Design the floor of a lifting slide from which an X-ray detector hangs and turns. The datum is the turning axis at the floor's underside. A bearing bolts on from below: outer ring 165 mm in diameter, ten M5 on a 148 mm circle, its turning ring reaching 61.5 mm radius. A gearmotor stands on top, 110 mm behind the axis, with a 50 mm pilot and four M5 on a 70 mm circle. A cover needs four M6 at 65 mm sideways and 85 mm fore and aft. Two sensors on top, at 30° and 186° round the axis, counted from the right toward the back, each need two M3, 16 mm apart and 89 mm out. The slide's upright back plate, 240 mm wide, is 219 mm behind the axis, and two side ribs rise 102 to 108 mm from it. The hood leaves 128 mm each side and 121 mm in front. About 30 kg hangs 175 mm below, in any attitude. 80 a year.

Everything here is a hole pattern in one plane, and the back plate and ribs are welded on, so a flat steel plate is the natural form. It is laser-cut from 12 mm S235, and its threads are drilled in a jig after welding so that they stay true to one another.

The plate is 240 mm wide like the back plate, and runs from there to 112 mm ahead of the axis, inside the hood. A 132 mm bore clears the turning ring by 4.5 mm all round and lets cables down the middle, while the fixed ring still seats outside it. The motor's hole is 50.4 mm, an easy fit on its pilot.

With the slide tipped on its side, the hanging load bends the plate with 30 x 9.81 x 0.175 = 52 N m. Across the bore 108 mm of width remains. Even if all of it were only the 11 mm thick that the bearing's seat leaves, the stress would be 52,000 / (108 x 11² / 6) = 24 MPa without the ribs. The 11 mm also gives the M5 bearing screws enough thread.

Rolled plate can be tenths of a millimetre out of flat once it is welded, and the ten screws would pull the fixed ring to that shape and make it bind. So the ring has a seat 167 mm in diameter and 1 mm deep round the bore, milled after welding to the bearing maker's flatness. The ring, and the detector with it, sits 1 mm higher than it would on the bare underside.

CAD program (CadQuery, mm):

```python
"""Slide shelf. The origin lies on the turning axis, 530 mm below the floor's underside; +X is right and +Y is back."""

import math
import cadquery as cq


def polar(radius, angle):
    return (radius * math.cos(math.radians(angle)), radius * math.sin(math.radians(angle)))


def ring(diameter, count, start=0):
    return [polar(diameter / 2, start + k * 360 / count) for k in range(count)]


def grid(us, vs):
    return [(u, v) for u in us for v in vs]


def about(centres, spots):
    return [(a + u, b + v) for a, b in centres for u, v in spots]


def pair(size):
    return (-size, size)


def span(middle, half):
    return (middle - half, middle + half)


HOOD_BOTTOM = 530
SMALL_RING_OUTSIDE, SMALL_RING_PITCH, SMALL_RING_HOLES, SMALL_RING_OUTER = 165, 123, 10, 148
SENSOR_SCREWS = grid([33], pair(8))
PILOT_D = 50
PINION_TEETH = 20
SLIDE_Y = (219, 231)
SLIDE_HALF = 120
SLIDE_T = 12
SKIM = 1  # the bearing's seat is milled so deep after welding
SHELF_FRONT = -112
MOTOR_SCREWS = ring(70, 4, 45)
TURN_RANGE, TURN_FLAG, TURN_SENSOR_R = 90, -72, 56
TURN_MODULE = 2
TURN_TEETH = 90
TURN_MOTOR = (0, TURN_MODULE * (TURN_TEETH + PINION_TEETH) / 2)
DOME_SCREWS = grid(pair(65), pair(85))


def turned(spot, angle):
    (u, v), (c, s) = spot, polar(1, angle)
    return (u * c - v * s, u * s + v * c)


TURN_LIMITS = [
    turned(spot, a)
    for a in span(TURN_FLAG, TURN_RANGE + 12)
    for spot in about([(TURN_SENSOR_R, 0)], SENSOR_SCREWS)
]

plate = (
    cq.Workplane("XY", origin=(0, 0, HOOD_BOTTOM))
    .moveTo(0, (SHELF_FRONT + SLIDE_Y[0]) / 2)
    .rect(2 * SLIDE_HALF, SLIDE_Y[0] - SHELF_FRONT)
    .extrude(SLIDE_T)
    .pushPoints([(0, 0)])
    .circle((SMALL_RING_PITCH + 9) / 2)
    .cutBlind(SLIDE_T)
    # the bearing's seat
    .pushPoints([(0, 0)])
    .circle((SMALL_RING_OUTSIDE + 2) / 2)
    .cutBlind(SKIM)
    .pushPoints([TURN_MOTOR])
    .circle((PILOT_D + 0.4) / 2)
    .cutBlind(SLIDE_T)
    .pushPoints(ring(SMALL_RING_OUTER, SMALL_RING_HOLES) + about([TURN_MOTOR], MOTOR_SCREWS))
    .circle(5 / 2)
    .cutBlind(SLIDE_T)
    .pushPoints(DOME_SCREWS)
    .circle(6 / 2)
    .cutBlind(SLIDE_T)
    .pushPoints(TURN_LIMITS)
    .circle(3 / 2)
    .cutBlind(SLIDE_T)
)

result = plate
```
